Five air hoses from a therapy glove must connect to the pump unit in one push, by one hand, and only one way round.

Datum: the panel's outer face, at the middle port. The panel is 1.8 mm thick. Its five ports are 7.5 mm apart, 4.1 mm in bore and 9 mm deep, with an O-ring 4 mm in that seals on a 3.8 mm diameter. Two windows reach from 20.9 to 25.35 mm either side of the middle; one is 7.5 mm high, the other 9.5. A switch lever behind the 7.5 mm window must be pressed by something that reaches 5.5 mm past the datum.

The hoses are 5 mm outside and 3 inside. A rocker switch begins 33.5 mm to one side, other plugs 38 mm to the other. Air is at 1.1 bar, and users push with up to 60 N. Yearly need: 20,000.

Air drives the plug out with 5 x 0.11 x 11.3 mm² = 6.2 N, so light latches are enough, provided they are easy to release.

The plug is one ABS moulding. A 12 mm deep grip, 42 mm wide and 10 high, is made of four ribs on a thin web. Spigots 8.5 mm long stand in front, with tapered tips that enter the O-rings gently; barbs stand behind. One mould slide forms the spigots whole, which keeps parting lines off the seals. The bores are 1.4 mm at the middle and widen both ways, for pins that meet there.

The latches are 7 and 9 mm high to match the windows. Each is 2.6 mm thick and springs from a cheek beside the hoses, 22 mm behind its hook. To enter, it bends 0.75 mm: a strain of 1.5 x 2.6 x 0.75 / 22² = 0.6%. Raised pads show where to squeeze, and lugs under them stop on a rib before the latch is overbent. The tips reach 5.5 mm in, to the switch.

The part in CadQuery (millimetres):

```python
"""Air plug. Its spigots point along +x, and its grip seats on the panel at x = 0."""

import math
import cadquery as cq

DRAFT, PIN_DRAFT, LEAD_IN = 1, 0.6, 0.3
HOSE_D = 5
BARB_D = 3.5
BARB_RIDGE = 4
BARB_TIP = 3.5
BARB_L = 6
BARB_LEAD = 0.3  # the chamfer that enters the hose's bore
PLATE_T = 1.8
PORT_PITCH = 7.5
SPIGOT_D, SPIGOT_L, SPIGOT_BORE, SPIGOT_LEAD = 3.8, 8.5, 1.4, (0.4, 1.3)  # plain spigots with tapered tips
SEAT_L = 2
COVER_T = 3
SEAL_AT = COVER_T + SEAT_L / 2
GRIP_L, GRIP_H, GRIP_RIBS, GRIP_RIB = 12, 10, 4, 1.5
LATCH_Y, LATCH_T, LATCH_H = 23.8, 2.6, (7, 9)  # the two heights key the plug
LATCH_ROOT, LATCH_TIP, CHEEK_T, LATCH_GAP = -20, 5.5, 3.2, 1.5  # a latch springs from a cheek beside the hoses
LATCH_HOOK = 1
LATCH_PLAY = 0.25
PAD_L, PAD_H, LUG_L, LUG_H = 6, 1, 2, 0.5  # under each finger pad a lug stops on the grip's second rib


def barb_profile(root, way=1):
    """(radius, length) of a hose barb from its root to its tip."""
    steps = [(BARB_D / 2, 0), (BARB_D / 2, BARB_L / 2), (BARB_RIDGE / 2, BARB_L / 2), (BARB_TIP / 2, BARB_L - BARB_LEAD), (BARB_TIP / 2 - BARB_LEAD, BARB_L)]
    return [(radius, root + way * length) for radius, length in steps]


PORT_YS = [(k - 2) * PORT_PITCH for k in range(5)]
LATCHES = list(zip((-1, 1), LATCH_H))

inner, outer = LATCH_Y - LATCH_T / 2, LATCH_Y + LATCH_T / 2
grip_w, rib_pitch = 2 * (inner - LATCH_GAP), (GRIP_L - GRIP_RIB) / (GRIP_RIBS - 1)

radius, taper = lambda length: SPIGOT_D / 2 + (SEAL_AT - length) * math.tan(math.radians(PIN_DRAFT)), SPIGOT_L - SPIGOT_LEAD[1]
stem = (
    cq.Workplane("ZX")
    .polyline([(0, -GRIP_L - BARB_L), *barb_profile(-GRIP_L, -1)[::-1], (HOSE_D / 2, -GRIP_L), (HOSE_D / 2, 0), (radius(0) + LEAD_IN, 0), (radius(LEAD_IN), LEAD_IN),
               (radius(taper), taper), (SPIGOT_D / 2 - SPIGOT_LEAD[0], SPIGOT_L), (0, SPIGOT_L)])
    .close()
    .revolve(360, (0, 0, 0), (0, 1, 0))
)

# it widens both ways from its middle
half, waist = (SPIGOT_L + GRIP_L + BARB_L) / 2, SPIGOT_BORE / 2
mouth = waist + half * math.tan(math.radians(PIN_DRAFT))
bore = (
    cq.Workplane("ZX")
    .polyline([(0, SPIGOT_L - 2 * half), (mouth, SPIGOT_L - 2 * half), (waist, SPIGOT_L - half), (mouth, SPIGOT_L), (0, SPIGOT_L)])
    .close()
    .revolve(360, (0, 0, 0), (0, 1, 0))
)

plug = cq.Workplane("XY").box(GRIP_L - GRIP_RIB, grip_w - 1, GRIP_RIB).translate((-GRIP_L / 2, 0, 0))
ribs = (
    cq.Workplane("XY", origin=(-GRIP_L / 2, 0, 0))
    .rarray(rib_pitch, 1, GRIP_RIBS, 1)
    .rect(GRIP_RIB, grip_w)
    .extrude(GRIP_H / 2, both=True, taper=DRAFT)
)
plug = plug.union(ribs)

cheek, back, hook, pad = grip_w / 2 - CHEEK_T, LATCH_ROOT - CHEEK_T, PLATE_T + LATCH_PLAY, -GRIP_RIB / 2 - rib_pitch
outline = [(GRIP_RIB / 2 - GRIP_L, cheek), (back, cheek), (back, outer), (pad - PAD_L / 2 - PAD_H, outer), (pad - PAD_L / 2, outer + PAD_H), (pad + PAD_L / 2, outer + PAD_H),
           (pad + PAD_L / 2, outer), (hook, outer), (hook, outer + LATCH_HOOK), (hook + 0.5, outer + LATCH_HOOK), (LATCH_TIP, outer - LEAD_IN), (LATCH_TIP, inner),
           (pad + LUG_L / 2, inner), (pad + LUG_L / 2, inner - LUG_H), (pad - LUG_L / 2, inner - LUG_H), (pad - LUG_L / 2, inner), (LATCH_ROOT, inner),
           (LATCH_ROOT, grip_w / 2), (GRIP_RIB / 2 - GRIP_L, grip_w / 2)]
for side, height in LATCHES:  # squeezed together, they let go
    profile = cq.Wire.makePolygon([cq.Vector(x, side * y, 0) for x, y in outline[::-side]], close=True)
    profile = profile.fillet2D(0.6, [v for v in profile.Vertices() if back - 0.1 < v.X < LATCH_ROOT + 0.1])
    upper = cq.Workplane("XY").add(profile).toPending().extrude(height / 2, taper=DRAFT)
    inset = profile.offset2D(-height / 2 * math.tan(math.radians(DRAFT)), "intersection")[0]
    lower = cq.Solid.makeLoft([profile, inset.moved(cq.Location((0, 0, -height / 2)))], True)
    plug = plug.union(upper).union(cq.Workplane(obj=lower))

for y in PORT_YS:
    plug = plug.union(stem.translate((0, y, 0)))
for y in PORT_YS:
    plug = plug.cut(bore.translate((0, y, 0)))

result = plug
```
